Top of the sealed housing of a robotic mower. Datum: ground under the rear axle's middle; y rearward, z up, mm.
- Tub rim below: z 135, 200 wide, y −301 to 110, with a 3 mm sealing cord. Screws at (±32, −308), (±84, −283), (±107, −215, −125, −48 and 44), (±55, 116).
- Console on top: foam seal at z 181, round x ±62, y −228 to −50. Screwed from below at (±54, −145 and −66) and (±29, −210), and from above at (±56, 45), where its tail rests at z 189. Its circuit board, x ±45, y −110 to −60, takes its leads from below.
- Height crank's arm turns about (0, −164) within radius 45, up to z 190.
- Four springs, 17 bore, stand at z 150 on (±76, −240) and (±78, 78). They carry a floating shell that rises 7 and pushes 20 N sideways on each. Two ties of the shell, 10.5 across, pass down by the flange at (±110, 75) and move 8 to front and rear.
- Shell magnets at z 150 over (±78, −205) and (−82, 20) must be sensed from inside.
- Stop button slides 4 down at (0, −15) onto z 162, on a 46 long spring; also sensed by magnet.
- Two 3 mm rain electrodes at (±6, 24).
- Hosed down, IPX5. 20,000 a year.

The lid has to seal, and also to locate springs, sensors and a button, so one injection moulding in PC-ABS does it all; it shrinks little and keeps the sealing faces flat. Walls are 3 mm and the flange 4.

It has three levels: a shelf at 146 for the springs, a hump at 182 for the console and a well at 162 under the stop button. The hump is open round the crank and under the console's board, inside the console's seal.

Each spring stands on a hollow spigot 11 high. The shell rises only 7, so the spring can't jump off. The stop button runs on a closed post, 13 across at its tip and 53 high, with ribs under its root. Hall boards hang on bosses 6 mm below the ceiling and sense the magnets through the wall, so neither shell nor button needs a hole. The electrodes sit in one shallow dish with seats for O-rings, and a 10 mm hole takes a membrane vent.

The part in CadQuery (millimetres):

```python
"""Lid."""

import math
import cadquery as cq


def tan(degrees):
    return math.tan(math.radians(degrees))


def polar(r, degrees, x=0, y=0):
    return x + r * math.cos(math.radians(degrees)), y + r * math.sin(math.radians(degrees))


def both(half):
    """A whole outline from its +x half, which runs from front to rear."""
    return [*half, *((-p[0], *p[1:]) for p in half[::-1] if p[0])]


def rect(w, length, r, x=0, y=0):
    return [(x + i * w / 2, y + j * length / 2, r) for i, j in ((1, -1), (1, 1), (-1, 1), (-1, -1))]


DRAFT = 1.0
SHARP = 50
WALL_FILLET, THIN_FILLET, RIB_FILLET = 1.5, 1.2, 0.8  # in inside corners: between walls of 3 and more, between thinner walls, and at ribs and bosses
SIDES = (-1, 1)  # right, left
PILOT = {2.9: 2.3, 3.5: 2.8, 4.2: 3.3}  # cored holes for thread-forming screws
CLEAR = {2.9: 3.2, 3.5: 3.9, 4.2: 4.6, 3: 3.4, 4: 4.5}
BOSS = {2.9: 6.0, 3.5: 7.0, 4.2: 8.5}
SPINDLE_Y = -164  # axis of the height crank
BUMP = 8
POSTS = [(s * x, y) for x, y in ((76, -240), (78, 78)) for s in SIDES]
POST_SEAT_Z = 150
BUMP_BORE = 17
SPIGOT_D = BUMP_BORE + 0.06
SPIGOT_L = 11
SPIGOT_GRIP = 0.3
BOOT_SEAT_D = 24
EAR_Z = 131.5
TIE_D = 10.5
SLIDER_T = 2
SLIDER_Z = EAR_Z - 0.5
LIFT_SPRING_L = 17
REAR_TIES = [(s * 110, 75, SLIDER_Z - SLIDER_T - LIFT_SPRING_L) for s in SIDES]
MAGNETS = [(-78, -205), (78, -205), (-82, 20)]
TUB = both([(58, -301, 25), (100, -255, 40), (100, 110, 28)])
TUB_WALL = 3.5
FLANGE = 12.5
RIM_Z = 135
FLANGE_TAIL = both([(130, -330, 0), (130, 111, 0), (52, 121.3, 0)])  # the flange is cut back where the shell's tail comes forward
RIM_SCREWS = [(s * x, y, s * nx, ny) for s in SIDES for x, y, nx, ny in ((32, -308, 0, -1), (84.2, -282.7, 0.74, -0.67), (107, -215, 1, 0), (107, -125, 1, 0), (107, -48, 1, 0), (107, 44, 1, 0), (55, 116, 0, 1))]  # x, y, outward
CORD_AT = -0.6
CORD_Z = RIM_Z - 0.8
CORD_FITTED = 2.3
CHANNEL_W = 3.8
CHANNEL_RIB = 1
LID_WALL, LID_FLANGE_T, SHELF_Z, LID_Z, GASKET_REBATE = 3, 4, 146, 182, 0.8
WELL_Y, WELL_Z = -47.5, 162  # the hump steps down behind the console's seal, for the stop button's post and for a hand under the shell's edge behind the button
HUMP = both([(65, -231, 62), (65, 54, 12)])
LID_OPENING = both([(48, SPINDLE_Y - 49, 46), (48, -58, 6)])
VENT_AT, VENT_HOLE = (30, -272), 10
HALL_BOARD = dict(w=22, length=32, holes=[(0, -12), (0, 12)])
HALL_OFFSET = 7
HALL_DROP = 6
SLIDE_DRAFT = 0.55
CONSOLE_WALL = 2.5
CONSOLE_Z = 191.5
SEAL_WALL = both([(62.5, -228.5, 60), (62.5, -50.5, 8)])
CONSOLE_SCREWS = [(s * x, y) for s in SIDES for x, y in ((54, -66), (54, -145), polar(54.5, -58, 0, SPINDLE_Y))]
TAIL_SCREWS = [(s * 56, 45) for s in SIDES]
STOP_Y = -19
STOP_POST_Y, STOP_POST_D, STOP_POST_TOP, STOP_MAGNET_X = STOP_Y + 4, 13, 215, 19
RAIN, RAIN_D, RAIN_RING_SEAT, RAIN_BOSS_L, RAIN_DISH = [(s * 6, 24) for s in SIDES], 3, 1.9, 11.5, (24, 12, 2.5)  # both heads lie in one dish


def mitre(before, here, after):
    """Where a corner goes when both its sides move one unit to their right."""
    a, b = ((q - p).normalized().cross(cq.Vector(0, 0, 1)) for p, q in ((before, here), (here, after)))
    return (a + b) * (1 / (1 + a.dot(b)))


def outline(corners, z=0, grow=0):
    """A closed wire through corners (x, y, radius), anticlockwise, moved outward by grow."""
    points, arcs = [cq.Vector(x, y, z) for x, y, _ in corners], []
    for k, (p, (_, _, r)) in enumerate(zip(points, corners)):
        before, after = points[k - 1], points[(k + 1) % len(points)]
        a, b = (before - p).normalized(), (after - p).normalized()
        p, half = p + mitre(before, p, after) * grow, a.getAngle(b) / 2
        r = max(r + math.copysign(1, b.cross(a).z) * grow, 0.3) if r else 0
        reach = r / math.tan(half)
        arcs.append((p + a * reach, p + (a + b).normalized() * (r / math.sin(half) - r), p + b * reach, r))
    edges = []
    for (start, middle, end, r), following in zip(arcs, arcs[1:] + arcs[:1]):
        edges += [cq.Edge.makeThreePointArc(start, middle, end)] if r else []
        edges.append(cq.Edge.makeLine(end, following[0]))
    return cq.Wire.assembleEdges(edges)


def stepped(corners, *levels):
    """A solid over one outline, through levels (z, grow)."""
    return cq.Solid.makeLoft([outline(corners, z, grow) for z, grow in levels], True)


def prism(corners, root, tip, grow=0, draft=DRAFT):
    """A drafted solid: the outline holds at the height root, and narrows toward tip."""
    return stepped(corners, (root, grow), (tip, grow - abs(tip - root) * tan(draft)))


def peg(d, root, tip, x=0, y=0):
    """A round boss or core pin, d across at its tip."""
    h = abs(tip - root)
    return cq.Solid.makeCone(d / 2 + h * tan(DRAFT), d / 2, h, cq.Vector(x, y, root), cq.Vector(0, 0, tip - root))


def band(corners, z0, z1, outer, inner):
    """A flat ring along an outline."""
    return cq.Solid.extrudeLinear(outline(corners, z0, outer), [outline(corners, z0, inner)], cq.Vector(0, 0, z1 - z0))


def wall_on(corners, root, tip, outer, inner):
    """A drafted wall along an outline."""
    way = math.copysign(1, tip - root)
    return prism(corners, root, tip, outer).cut(prism(corners, tip + way, root - way, inner + abs(tip - root) * tan(DRAFT)))


def pins(d, z0, z1, points):
    """Straight round pins at these points."""
    return cq.Workplane("XY", origin=(0, 0, z0)).pushPoints(points).circle(d / 2).extrude(z1 - z0)


def together(solids):
    """Several solids on one workplane."""
    return cq.Workplane("XY").newObject(solids)


def spigot(root, tip):
    """The outline (r, z) of a spigot for a bump spring, from its root to its tip."""
    way = math.copysign(1, tip - root)
    return [(SPIGOT_D / 2, root), (SPIGOT_D / 2, tip - way), (SPIGOT_D / 2 - 0.7, tip)]


def pilot(size, mouth, floor, x=0, y=0):
    """The cored hole of a thread-forming screw, with its lead-in."""
    way, r = math.copysign(1, floor - mouth), PILOT[size] / 2
    hole = lathe([(0, mouth - way * 0.2), (r + 0.6, mouth - way * 0.2), (r, mouth + way * 0.4), (r - abs(floor - mouth) * tan(SLIDE_DRAFT), floor), (0, floor)])
    return hole.moved(cq.Location((x, y, 0)))


def rib(a, b, root, tip, t=1.6):
    """A drafted rib from a to b in plan, t thick at its tip."""
    a, b = cq.Vector(*a), cq.Vector(*b)
    n = (b - a).normalized().cross(cq.Vector(0, 0, t / 2))
    return stepped([(p.x, p.y, 0) for p in (a + n, b + n, b - n, a - n)], (root, abs(tip - root) * tan(0.6)), (tip, 0))


def crush_ribs(d, shoulder, mouth, x=0, y=0, centres=0.5):
    """Six ribs along a round seat or spigot. Their centres lie outside the diameter d by centres, or inside it where that is negative. On the lid's spigots they stand out to d, 0.3 over the springs' bore."""
    way = math.copysign(1, mouth - shoulder)
    one = lathe([(0, shoulder - way), (0.6, shoulder - way), (0.6, mouth - 1.8 * way), (0.25, mouth - 0.6 * way), (0, mouth - 0.6 * way)])
    return [one.moved(cq.Location((*polar(d / 2 + centres, 30 + 60 * k, x, y), 0))) for k in range(6)]


def lathe(profile):
    """The solid that a profile of (r, z) sweeps about z."""
    return cq.Workplane("XZ").polyline(profile).close().revolve(360, (0, 0, 0), (0, 1, 0)).val()


def across(profile, x0, x1):
    """The solid that a profile of (y, z) sweeps along x."""
    return cq.Workplane("YZ", origin=(x0, 0, 0)).polyline(profile).close().extrude(x1 - x0)


def sharp_edges(body, hollow=True, where=lambda edge: True, least=SHARP):
    """The edges at which two faces meet in a sharp inside corner, or else in an outside one."""
    part = body.val()

    def is_sharp(edge):
        if edge.Length() <= 0.001 or not where(edge):
            return False
        faces = edge.ancestors(part, "Face").Faces()
        if len(faces) != 2:
            return False
        middle = edge.positionAt(0.5)
        a, b = (face.normalAt(middle).normalized() for face in faces)
        if math.degrees(a.getAngle(b)) <= least:
            return False
        # a step out of one face and back behind the other stays in the material only at an inside corner
        return part.isInside(middle + (a - b) * 0.01, 1e-6) == hollow

    return body.edges().filter(is_sharp)


def lies_at(*heights):
    """Picks the edges that lie level at one of these heights."""
    return lambda edge: any(all(abs(edge.positionAt(t).z - z) < 0.01 for t in (0, 0.4, 1)) for z in heights)


def roots(body, *heights):
    """The sharp inside corners where walls, ribs and bosses stand on the floors at these heights."""
    return sharp_edges(body, where=lies_at(*heights))


def rim_flange(z):
    """The flange of tub or lid, from the rim to the height z."""
    return prism(TUB, RIM_Z, z, FLANGE).intersect(prism(FLANGE_TAIL, RIM_Z, z))


def lid_form(wall=0):
    form = (
        cq.Workplane(obj=stepped(TUB, (RIM_Z - 5 * bool(wall), -4 - wall), (SHELF_Z - 2 - wall / 2, -4.3 - wall), (SHELF_Z - wall, -6.3 - wall / 2)))
        .union(prism(HUMP, SHELF_Z - 4, LID_Z - wall, -wall))
        .cut(across([(WELL_Y + 0.4 - wall, WELL_Z - wall), (70, WELL_Z - wall), (70, LID_Z + 1), (WELL_Y - wall, LID_Z + 1)], -70, 70))
    )
    form = roots(form, SHELF_Z - wall, WELL_Z - wall).fillet(WALL_FILLET + wall)
    if wall:
        form = sharp_edges(form, False, lambda e: e.positionAt(0.5).z > SHELF_Z).fillet(THIN_FILLET)
    r, top = BOOT_SEAT_D / 2, POST_SEAT_Z + SPIGOT_L
    seat = [(r + 0.04, SHELF_Z - 4), (r - 0.04, POST_SEAT_Z), *spigot(POST_SEAT_Z, top)]
    core = [(r - wall + 0.1, SHELF_Z - 4), (r - wall, POST_SEAT_Z - wall), (SPIGOT_D / 2 - wall + 0.1, POST_SEAT_Z - wall), (SPIGOT_D / 2 - wall, top - wall)]
    post = lathe([(0, SHELF_Z - 4), *(core if wall else seat), (0, top - wall)])
    form = form.union(together([post.moved(cq.Location((x, y, 0))) for x, y in POSTS]))
    r, top = STOP_POST_D / 2 - 0.8 * wall, STOP_POST_TOP - wall
    stop_post = lathe([(0, WELL_Z - 4), (r + (top - WELL_Z + 4) * tan(SLIDE_DRAFT), WELL_Z - 4), (r, top - 1), (r - 1, top), (0, top)])
    return form.union(together([stop_post.moved(cq.Location((0, STOP_POST_Y, 0)))]))


HALLS = [cq.Location((x, y, z - LID_WALL - HALL_DROP), (0, 0, 1), turn) * cq.Location((-HALL_OFFSET, 0, 0), (1, 0, 0), 180)
         for (x, y), z, turn in zip([*MAGNETS, (STOP_MAGNET_X, STOP_POST_Y)], (SHELF_Z, SHELF_Z, SHELF_Z, WELL_Z), (-135, -45, 180, 0))]
HALL_SCREWS = [(place * cq.Location((x, y, 0))).toTuple()[0] for place in HALLS for x, y in HALL_BOARD["holes"]]

w, seat, ceiling, recess = LID_WALL, CONSOLE_Z - CONSOLE_WALL, WELL_Z - LID_WALL, CHANNEL_W / 2 + CHANNEL_RIB + 0.3
dish_w, dish_l, dish_h = RAIN_DISH

lid = (
    lid_form()
    .union(together([rim_flange(RIM_Z + LID_FLANGE_T), stepped(TUB, (RIM_Z, CORD_AT - recess), (RIM_Z - 2.5, -TUB_WALL - 0.5), (RIM_Z - 3.5, -TUB_WALL - 1.4))]))
    .union(together([peg(BOSS[3.5], WELL_Z - 1, seat, x, y) for x, y in TAIL_SCREWS]))
)
well_roots = roots(lid, WELL_Z).filter(lambda e: abs(e.positionAt(0.5).x) > STOP_POST_D)  # not the post's, where the button lands
lid = roots(lid, RIM_Z + LID_FLANGE_T).add(well_roots).fillet(WALL_FILLET)
lid = (
    lid.union(wall_on(rect(dish_w, dish_l, 5, 0, RAIN[0][1]), WELL_Z - 1, WELL_Z + dish_h, 1.6, 0))
    .union(together([one for x, y in POSTS for one in crush_ribs(BUMP_BORE + SPIGOT_GRIP, POST_SEAT_Z, POST_SEAT_Z + SPIGOT_L, x, y, -0.6)]))
    .cut(lid_form(w))
    .cut(together([band(TUB, RIM_Z, CORD_Z + CORD_FITTED, CORD_AT + recess, CORD_AT - recess), band(SEAL_WALL, LID_Z - GASKET_REBATE, LID_Z + 1, 12, -4)]))
    .union(together([peg(BOSS[2.9], z + HALL_DROP + 1, z, x, y) for x, y, z in HALL_SCREWS] + [peg(RAIN_D + 5.2, ceiling + 1, WELL_Z - RAIN_BOSS_L, x, y) for x, y in RAIN]))
)
lid = roots(lid, CORD_Z + CORD_FITTED, SHELF_Z - w, POST_SEAT_Z - w, POST_SEAT_Z + SPIGOT_L - w, ceiling).fillet(RIB_FILLET)
lid = (
    # ribs steady the stop button's post
    lid.union(together([rib(polar(5.5, a, 0, STOP_POST_Y), polar(reach, a, 0, STOP_POST_Y), ceiling + 1, ceiling - 4.5, 1.8) for a, reach in ((0, 63), (90, 30), (180, 63), (270, 32))]))
    .cut(together([pilot(2.9, z, z + HALL_DROP + 1, x, y) for x, y, z in HALL_SCREWS]))
    .cut(together([hole for x, y in TAIL_SCREWS for hole in (pilot(3.5, seat, seat - 8, x, y), peg(3.2, ceiling - 1, seat - 10, x, y))]))
    .cut(together([prism(rect(TIE_D + 1.4, TIE_D + 3 + 2 * BUMP, 5, x, y), RIM_Z + 5, RIM_Z - 1) for x, y, _ in REAR_TIES]))
    .cut(together([prism(LID_OPENING, LID_Z + 1, LID_Z - w - 0.5)]))
    .cut(pins(CLEAR[4.2], RIM_Z - 1, RIM_Z + 5, [(x, y) for x, y, *_ in RIM_SCREWS]))
    .cut(pins(CLEAR[3.5], LID_Z - 4, LID_Z + 1, CONSOLE_SCREWS))
    .cut(pins(RAIN_D, WELL_Z - RAIN_BOSS_L, WELL_Z, RAIN))
    .cut(pins(RAIN_D + 2.35, WELL_Z - RAIN_RING_SEAT, WELL_Z, RAIN))
    .cut(pins(VENT_HOLE, SHELF_Z - 4, SHELF_Z + 1, [VENT_AT]))
)

result = lid
```
